Behind the piston of a 25 mm air cylinder sits a second disc that shuts in the switch magnet, guides the piston and carries the rear bumper. That disc is the task.

Sizes are from its front face:
- In front: the piston's flat register, 14.8 mm outside, and a magnet ring glued to the piston, 24 outside and 15 bore.
- Rod stem 7.97 mm, threaded M8x1 at the rear. A thin nut, 13 across flats, seats at 7.8 mm and clamps with 5 kN.
- Split plastic wear ring: 22.4 bore, 24.8 outside, 3 wide. It carries 18 N sideways.
- Rear bumper: 22 outside, 12.8 bore, 2 thick, stretchable. It takes blows of 3 kN against a cover whose pocket is 16 mm wide.
- The disc itself must stay off the tube and must not screen the magnet.

Non-magnetic 6061-T6 is turned from bar and parted off, and the hub is faced in a second chucking.

The disc is 24.2 mm in diameter and 4.8 thick. It covers the magnet's whole rim and is 0.4 mm off the tube when centred, 0.3 mm when the side load presses the wear ring against the tube. The wear ring's groove is 3.2 wide, so the ring has 0.2 mm of side play, with a 0.8 mm flange on each side.

Such thin flanges are enough because the groove's root, 22.4, is wider than the 22 mm bumper. The blow passes straight into solid metal and does not bend the rear flange.

The hub, 13 mm in diameter, ends in a 14.4 mm bead that keeps the bumper on and still enters the 16 mm pocket. The nut bears on about 61 mm² of its end, 82 MPa at 5 kN. The bore is 8 H7, to centre the disc on the stem.

CAD program (OpenSCAD, mm):

```openscad
// Magnet holder. z = 0 is the disc's rear face, where the bumper sits;
// the front face is at z = HOLDER_L and the hub lies below zero.

$fn = 96;

EDGE = 0.3;  // broken edges
STEM_D = 8;
PISTON_D = 24.2;
HOLDER_L = 4.8;
HUB_D = 13;
BEAD_D = 14.4;
BEAD_L = 1;
BEAD_LEAD = 0.6;
WEAR_GROOVE_D = 22.4;
WEAR_W = 3;
WEAR_PLAY = 0.2;
BUMPER_T = 2;
HUB_L = BUMPER_T + BEAD_L;

length = HOLDER_L;
groove_d = WEAR_GROOVE_D;
groove_w = WEAR_W + WEAR_PLAY;
groove_middle = HOLDER_L / 2;

// Revolves a closed outline of [diameter, z] points.
module revolved(points) {
    rotate_extrude()
        polygon([for (p = points) [p[0] / 2, p[1]]]);
}

revolved([
    // a bead that keeps the bumper
    [STEM_D + 2 * EDGE, -HUB_L],
    [BEAD_D - 2 * BEAD_LEAD, -HUB_L],
    [BEAD_D, -HUB_L + BEAD_LEAD],
    [BEAD_D, -BUMPER_T],
    // the hub
    [HUB_D, -BUMPER_T],
    [HUB_D, 0],
    // the disc from z = 0, with the wear ring's groove
    [PISTON_D - 2 * EDGE, 0],
    [PISTON_D, EDGE],
    [PISTON_D, groove_middle - groove_w / 2],
    [groove_d, groove_middle - groove_w / 2],
    [groove_d, groove_middle + groove_w / 2],
    [PISTON_D, groove_middle + groove_w / 2],
    [PISTON_D, length - EDGE],
    [PISTON_D - 2 * EDGE, length],
    // the stem's hole, countersunk at the hub's end
    [STEM_D, length],
    [STEM_D, -HUB_L + EDGE]
]);
```
